Between the gear cover and bottom cover of a small servo, both 56 x 38 mm, sits the piece that carries its drive; the seams are 32 mm apart and four M2.5 screws pass through on 48.5 x 31 mm. With x from the centre and z from the lower seam, it holds a 22 x 7 mm output bearing (x 13.1, top at z 31, where the shaft's 10.5 mm collar stands on it and goes on up), a 24 mm motor (x -13.45, face at z 29, 8 mm pilot, two M2 screws 14 mm apart), a 3.5 mm pin (x -3.1) for a 16.3 mm gear with its underside at z 33.5, which the motor's 5.6 mm pinion drives, a 2.5 mm pin (x -16.3) inside a turning drum of 9.8 mm bore, open to z 44 (the 20.1 mm gear round its foot has its underside at z 35.8), and a circuit board, top at z 1.4. The bearing loads it with 490 N up or down, or 175 N sideways, splashes must stay out, and 12,000 a year must need little tooling.

Little tooling rules out a die, so the case is milled from 6061-T6 and anodised: chambers and bearing seat from below, then deck and pin holes from above.

The bearing goes in from below against a shoulder, with a circlip groove under it. The deck there is 4 mm thick, and 2 mm where the first gear's recess crosses it. Even at 2 mm all round, 490 / (π x 22 x 2) is only 3.5 MPa in shear.

The first gear runs in a recess 16.8 mm wide and 2 mm deep. The second pin stands nearly over the motor's pinion, so an 8.8 mm tower carries it inside the drum, with 0.5 mm of room. The pinion's 6 mm hole breaks out of the tower's foot into the recess, and there the teeth meet.

A lip above and a skirt below locate the covers. The skirt has a rebate for a seal of 0.8 mm cord. Three posts carry a circuit board.

The part in FreeCAD (millimetres):

```python
"""Middle case."""

import math

import FreeCAD as App
import Part
from FreeCAD import Vector

# module and teeth of each gear
MOTOR_PINION, WHEEL_1 = (0.3, 16), (0.3, 53)
PINION_2, WHEEL_3 = (0.4, 14), (0.4, 52)
PINION_3, OUTPUT_WHEEL = (0.6, 19), (0.6, 35)


def centres(a, b):
    return a[0] * (a[1] + b[1]) / 2


CENTRE_X = -3.1
OUTPUT_X = CENTRE_X + centres(PINION_3, OUTPUT_WHEEL)
END_X = CENTRE_X - centres(PINION_2, WHEEL_3)
MOTOR_X = CENTRE_X - centres(MOTOR_PINION, WHEEL_1)
CENTRE_PIN_D = 3.5
END_PIN_D = 2.5
PIN_PRESS = 0.02
CENTRE_PIN_DRILL, END_PIN_DRILL, REAMER_ROOM = 3.2, 2.3, 0.6
PITCH, TAP_ROOM = {2: 0.4, 2.5: 0.45, 3: 0.5, 5: 0.8}, 1.5  # metric coarse threads, and the drilled depth under a tap
LOWER_D = 22
LOWER_T = 7
LOWER_DEPTH, TAIL_HOLE = 4, 14  # the deck over the lower bearing, and its hole
CLIP_T = 1
CLIP_GROOVE_D, CLIP_GROOVE_W, CLIP_PLAY = 23, 1.1, 0.05
LENGTH, WIDTH, CORNER_R = 56, 38, 2
BOTTOM_H, MIDDLE_H = 7.5, 32  # from seam to seam
LIP_INSET = 1.2
LIP_R = 2
LIP_H = 3
LIP_PLAY = 0.05
LIP_L, LIP_W = LENGTH - 2 * LIP_INSET, WIDTH - 2 * LIP_INSET
REBATE_W = 0.58
REBATE_H = 1.15
SCREW_PITCH_X, SCREW_PITCH_Y, SCREW_HOLE = 48.5, 31, 2.8
CASE_SCREWS = [(i * SCREW_PITCH_X / 2, j * SCREW_PITCH_Y / 2) for i in (-1, 1) for j in (-1, 1)]
EDGE, SMALL_EDGE, SEAL_EDGE, SEAM_EDGE = 0.3, 0.2, 0.2, 0.1
DECK_H = MIDDLE_H + LIP_H
RECESS_D, RECESS_DEPTH = 16.8, 2
TOWER_D, TOWER_H = 8.8, 8.7  # carries the end pin inside the drum
CENTRE_PIN_DEPTH, END_PIN_DEPTH = 3, 5.5
BOARD_ROOM_H = 5.5
CHAMBER_L, CHAMBER_W, CHAMBER_R, CHAMBER_H, RIB_BLEND = 51.4, 33, 9.5, 21.4, 4.3
MOTOR_ROOM_H, MOTOR_PLAY = 29, 0.4
POST_D, POST_X, POST_Y, CORNER_POST = 5, -1.5, 12, (20.7, 11.8)
BOARD_SCREWS = [(POST_X, -POST_Y), (POST_X, POST_Y), CORNER_POST]
SMALL_THREAD, BOARD_THREAD_L = 2, 5.5  # M2
PILOT_PLAY, PILOT_DEPTH, PINION_HOLE, PINION_HOLE_H = 0.02, 1.8, 6, 36
MOTOR_SCREW_HOLE, MOTOR_SCREW_BORE, MOTOR_SCREW_SINK = 2.4, 4.2, 2.3
MOTOR_D = 24
MOTOR_PILOT_D = 8
MOTOR_SCREW_PITCH = 14
MOTOR_SCREWS = [(MOTOR_X, j * MOTOR_SCREW_PITCH / 2) for j in (-1, 1)]
BOARD_Z = 7.3
BOARD_T = 1.6
BOARD_TOP = BOARD_Z + BOARD_T
LOWER_SEAT_H = DECK_H - LOWER_DEPTH
CLIP_GROOVE_H = LOWER_SEAT_H - LOWER_T - CLIP_T - CLIP_PLAY
POST_H = BOARD_TOP - BOTTOM_H


def core_d(thread):
    return round(thread - PITCH[thread], 2)


def outline(arcs):
    """A face bounded by arcs (x, y, radius, start angle, end angle) and the straight lines between them"""
    def point(x, y, r, angle):
        a = math.radians(angle)
        return Vector(x + r * math.cos(a), y + r * math.sin(a), 0)

    edges = []
    for i, (x, y, r, start, end) in enumerate(arcs):
        last = point(x, y, r, end)
        edges.append(Part.Arc(point(x, y, r, start), point(x, y, r, (start + end) / 2), last).toShape())
        following = point(*arcs[(i + 1) % len(arcs)][:4])
        if last.distanceToPoint(following) > 1e-6:
            edges.append(Part.LineSegment(last, following).toShape())
    return Part.Face(Part.Wire(edges))


def round_rectangle(length, width, r):
    x, y = length / 2 - r, width / 2 - r
    return outline([(-x, -y, r, 180, 270), (x, -y, r, 270, 360), (x, y, r, 0, 90), (-x, y, r, 90, 180)])


def round_lip(more):
    """The outline of a locating lip, larger by so much all round."""
    return round_rectangle(LIP_L + 2 * more, LIP_W + 2 * more, LIP_R + more)


def prism(face, height):
    return face.extrude(Vector(0, 0, height))


def cylinder(d, height, x, y, z=0):
    return Part.makeCylinder(d / 2, height, Vector(x, y, z))


def at_height(part, z):
    return [e for e in part.Edges if abs(e.CenterOfMass.z - z) < 0.001]


def rims(part, z, *diameters):
    return [e for e in at_height(part, z)
            if isinstance(e.Curve, Part.Circle) and any(abs(2 * e.Curve.Radius - d) < 0.001 for d in diameters)]


def rebate_mouth(part):
    return [e for e in at_height(part, 0)
            if all(abs(v.X) < LENGTH / 2 - 0.1 and abs(v.Y) < WIDTH / 2 - 0.1 for v in e.Vertexes)]


def chamber():
    """The motor's and the shaft's chambers, with two ribs and a corner that carry the board"""
    x, y = CHAMBER_L / 2, CHAMBER_W / 2
    r, b = POST_D / 2, RIB_BLEND
    corner_x, corner_y = CORNER_POST
    return outline([
        (-x + CHAMBER_R, -y + CHAMBER_R, CHAMBER_R, 180, 270),
        (POST_X - r - b, -y + b, b, 270, 360),
        (POST_X, -POST_Y, r, 180, 0),
        (POST_X + r + b, -y + b, b, 180, 270),
        (x - CHAMBER_R, -y + CHAMBER_R, CHAMBER_R, 270, 360),
        (x - b, corner_y - r - b, b, 0, 90),
        (corner_x, corner_y, r, 270, 180),
        (corner_x - r - b, y - b, b, 0, 90),
        (POST_X + r + b, y - b, b, 90, 180),
        (POST_X, POST_Y, r, 360, 180),
        (POST_X - r - b, y - b, b, 0, 90),
        (-x + CHAMBER_R, y - CHAMBER_R, CHAMBER_R, 90, 180),
    ])


def motor_room():
    """The motor's end of the chamber, which goes on up to the deck"""
    end = MOTOR_X + MOTOR_D / 2 + MOTOR_PLAY
    x, y = CHAMBER_L / 2, CHAMBER_W / 2
    r, b = POST_D / 2, RIB_BLEND
    # the end wall blends into the round tips of the ribs
    turn = math.acos((end - b - POST_X) / (r + b))
    blend_y = POST_Y - (r + b) * math.sin(turn)
    a = math.degrees(turn)
    return outline([
        (-x + CHAMBER_R, -y + CHAMBER_R, CHAMBER_R, 180, 270),
        (POST_X - r - b, -y + b, b, 270, 360),
        (POST_X, -POST_Y, r, 180, a),
        (end - b, -blend_y, b, 180 + a, 360),
        (end - b, blend_y, b, 0, 180 - a),
        (POST_X, POST_Y, r, 360 - a, 180),
        (POST_X - r - b, y - b, b, 0, 90),
        (-x + CHAMBER_R, y - CHAMBER_R, CHAMBER_R, 90, 180),
    ])


floor, tower_top = DECK_H - RECESS_DEPTH, DECK_H + TOWER_H
case = prism(round_rectangle(LENGTH, WIDTH, CORNER_R), MIDDLE_H)
case = case.makeChamfer(SEAM_EDGE, at_height(case, MIDDLE_H))
lip = prism(round_lip(0), DECK_H)
lip = lip.makeChamfer(EDGE, at_height(lip, DECK_H))
case = case.fuse(lip).removeSplitter()

# deck: gear 1's recess, the tower, pin holes and the output shaft's hole
case = case.cut(cylinder(RECESS_D, RECESS_DEPTH, CENTRE_X, 0, floor))
case = case.cut(cylinder(CENTRE_PIN_D - PIN_PRESS, RECESS_DEPTH + CENTRE_PIN_DEPTH, CENTRE_X, 0, floor - CENTRE_PIN_DEPTH))
case = case.cut(cylinder(CENTRE_PIN_DRILL, DECK_H, CENTRE_X, 0))
case = case.fuse(cylinder(TOWER_D, TOWER_H, END_X, 0, DECK_H)).removeSplitter()
case = case.cut(cylinder(END_PIN_D - PIN_PRESS, END_PIN_DEPTH, END_X, 0, tower_top - END_PIN_DEPTH))
end_drill_depth = END_PIN_DEPTH + REAMER_ROOM
case = case.cut(cylinder(END_PIN_DRILL, end_drill_depth, END_X, 0, tower_top - end_drill_depth))
case = case.cut(cylinder(TAIL_HOLE, DECK_H, OUTPUT_X, 0))
for x, y in CASE_SCREWS:
    case = case.cut(cylinder(SCREW_HOLE, DECK_H, x, y))
case = case.makeChamfer(SMALL_EDGE, rims(case, DECK_H, SCREW_HOLE))
case = case.makeChamfer(EDGE, rims(case, DECK_H, TAIL_HOLE) + rims(case, floor, CENTRE_PIN_D - PIN_PRESS)
                        + rims(case, tower_top, END_PIN_D - PIN_PRESS, TOWER_D))

# underside: board room, posts and chambers
case = case.cut(prism(round_lip(LIP_PLAY), BOARD_ROOM_H))
case = case.cut(prism(round_lip(REBATE_W), REBATE_H))
case = case.cut(prism(chamber(), CHAMBER_H))
case = case.cut(prism(motor_room(), MOTOR_ROOM_H))
for x, y in BOARD_SCREWS:
    case = case.fuse(cylinder(POST_D, BOARD_ROOM_H - POST_H, x, y, POST_H))
case = case.removeSplitter()
for x, y in BOARD_SCREWS:
    case = case.cut(cylinder(SMALL_THREAD, BOARD_THREAD_L, x, y, POST_H))
    case = case.cut(cylinder(core_d(SMALL_THREAD), BOARD_THREAD_L + TAP_ROOM, x, y, POST_H))

# the lower bearing's seat and its circlip's groove
case = case.cut(cylinder(LOWER_D, LOWER_SEAT_H, OUTPUT_X, 0))
case = case.cut(cylinder(CLIP_GROOVE_D, CLIP_GROOVE_W, OUTPUT_X, 0, CLIP_GROOVE_H))

# the motor's pilot, its screws, and the pinion's hole that opens toward gear 1
case = case.cut(cylinder(MOTOR_PILOT_D + PILOT_PLAY, MOTOR_ROOM_H + PILOT_DEPTH, MOTOR_X, 0))
case = case.cut(cylinder(PINION_HOLE, PINION_HOLE_H, MOTOR_X, 0))
case = case.makeChamfer(EDGE, rims(case, MOTOR_ROOM_H, MOTOR_PILOT_D + PILOT_PLAY) + rims(case, CHAMBER_H, LOWER_D))
case = case.makeChamfer(SEAL_EDGE, rebate_mouth(case))
for x, y in MOTOR_SCREWS:
    case = case.cut(cylinder(MOTOR_SCREW_HOLE, DECK_H - MOTOR_ROOM_H + 1, x, y, MOTOR_ROOM_H - 1))
    case = case.cut(cylinder(MOTOR_SCREW_BORE, MOTOR_SCREW_SINK, x, y, DECK_H - MOTOR_SCREW_SINK))

result = case
Part.show(result)
```
